Design the fitting that joins a laboratory vacuum hose of 6.35 mm bore to the side of a PP valve body, for 500 units a year. From the body's flat seat, 16 mm across and sunk 1.5 mm, an M8 x 1 hole goes in, plain at 8.5 mm for the first 2.5 mm and threaded to 16, with an 8 x 1.5 mm O-ring in a recess 11.7 mm across and 1.2 deep round its mouth; the body's main bore begins 11 mm below the seat and must stay clear. Air and solvent waste pass through a way of at least 4 mm, and the hose is pushed on by hand with up to 50 N.

316 stainless stands the waste and keeps a sharp barb through many hose changes. Turning from 13 mm hexagon bar leaves the spanner flats as bought; their corners measure 15 mm and turn freely in the 16 mm seat. The hexagon is 9 mm high, so 7.5 shows above the sunk seat for a spanner, and its face covers the O-ring recess.

The threaded end is 11 mm long and stops level with the wall of the main bore.

The tail is 20 mm long with four barbs at 4 mm pitch. Their 8 mm crests stretch the hose by about a quarter. Each rises gently over 3.3 mm from the tip's side. The first three drop in 0.7 mm behind, so the hose goes on more easily than it comes off; the last runs into the plain 8 mm tail. A 4.5 mm bore leaves 1.25 mm of wall at the 7 mm roots.

The first barb starts at 6 mm, 0.35 under the hose's bore, and rises to the same 8 mm crest over its 3.3 mm. A square-edged tip of 7 mm, like the roots, would be 0.65 mm wider than the bore, so the hose would find no lead-in and be hard to start by hand. The smaller tip leaves 0.75 mm of wall there.

CAD program (build123d, mm):

```python
"""Hose barb."""

from math import radians, tan
from build123d import *

BREAK = 0.5  # chamfer of turned pieces
SMALL_D = 8
BARB_IN = 11
BARB_AF, BARB_HEX, BARB_TAIL, BARB_BORE = 13, 9, 20, 4.5
BARBS, BARB_PITCH, BARB_D, BARB_ROOT, BARB_BACK = 4, 4, 8, 7, 0.7  # for hose of 6.35 bore
BARB_NOSE = 6  # the tip, smaller than the hose's bore to lead it on
BARB_TIP = BARB_HEX + BARB_TAIL
HEX_SLOPE = 2 * tan(radians(60))
CUT = Mode.SUBTRACT


def rod(d, z0, z1, mode=Mode.ADD):
    """A cylinder on the z axis of the piece being built."""
    with Locations((0, 0, (z0 + z1) / 2)):
        Cylinder(d / 2, abs(z1 - z0), mode=mode)


def taper(d0, z0, z1, slope, mode=Mode.ADD):
    """A cone of diameter d0 at z0 that grows by slope a mm toward z1."""
    ends = [d0 / 2, (d0 + slope * abs(z1 - z0)) / 2]
    with Locations((0, 0, (z0 + z1) / 2)):
        Cone(*(ends if z1 > z0 else ends[::-1]), abs(z1 - z0), mode=mode)


def ends(part, which):
    """The edges at the lowest (0) or highest (-1) end."""
    return part.edges().group_by(Axis.Z)[which]


def six_sides(af):
    with BuildSketch() as outline:
        RegularPolygon(af / 2, 6, major_radius=False)
    return outline.sketch


def hexagon(af, height):
    """Hexagon bar with its upper corners turned off at 30 degrees."""
    with BuildPart() as bar:
        extrude(six_sides(af), height)
        taper(af - BREAK, height, 0, HEX_SLOPE, Mode.INTERSECT)
    return bar.part


with BuildPart() as barb:
    add(hexagon(BARB_AF, BARB_HEX))
    rod(SMALL_D, -BARB_IN, 0)
    chamfer(ends(barb, 0), BREAK)
    rod(BARB_D, 0, BARB_TIP - BARBS * BARB_PITCH + BARB_BACK)
    for n in range(BARBS):
        root = BARB_TIP - n * BARB_PITCH
        start = BARB_ROOT if n else BARB_NOSE
        taper(start, root, root - BARB_PITCH + BARB_BACK, (BARB_D - start) / (BARB_PITCH - BARB_BACK))
        if n:
            taper(BARB_ROOT, root, root + BARB_BACK, (BARB_D - BARB_ROOT) / BARB_BACK)
    rod(BARB_BORE, -BARB_IN, BARB_TIP, CUT)

result = barb.part
```
